A gearmotor sits at the edge of a casing's top and drives a chain that runs down outside the wall. Two of these parts, one under each side of the motor's foot, pass the pull into the casing.

Datum: the wall's outer face; the top is 3 mm sheet, 572 mm wide.
- Each takes two upright M8 studs, one 5 mm outside the wall and one 45 mm inside. The motor is set up and down on them.
- Worst pull at one part, with the drive jammed in reverse: 1,400 N down, 68 mm outside the wall.
- A guard plate stands 40 mm outside the wall.
- There is no access to the sheet's underside once the casing is closed.
- Coolant mist.
- 400 a year.

The pull acts outside the casing and tries to tip the motor over the wall: 1,400 × 68 = 95,200 N mm. Thin sheet would flex under that. A long bar, welded down, can spread it.

I use S235 flat bar, 25 × 16 mm, sawn to 400 mm. It starts 20 mm outside the wall, halfway to the guard, and so carries the outer stud, which has no sheet under it. It reaches 380 mm inward. Even if only its far end held, the lift there would be 95,200 / 380 = 250 N. At the inner stud's hole the bar would then see 84,000 / 725 = 116 MPa, half of yield.

The two M8 holes, 15 and 65 mm from the outer end, are tapped through. The 16 mm of depth gives ample thread, so nothing has to be held from below.

The model, in build123d:

```python
"""Motor bearer. Origin level with the sheet's upper face, 35 mm outside the wall's outer face; x points outward."""

from build123d import *

TAP_M8 = 8
MOTOR_HOLE_XS = (-80, -30)
MOTOR_BEARER_W, MOTOR_BEARER_H, MOTOR_BEARER_L, MOTOR_BEARER_END = 25, 16, 400, -15  # two bars spread the chain's pull over the casing's top

with BuildPart() as bearer:
    with Locations((MOTOR_BEARER_END, 0)):
        Box(MOTOR_BEARER_L, MOTOR_BEARER_W, MOTOR_BEARER_H, align=(Align.MAX, Align.CENTER, Align.MIN))
    with Locations([(x, 0) for x in MOTOR_HOLE_XS]):
        Hole(TAP_M8 / 2)

result = bearer.part
```
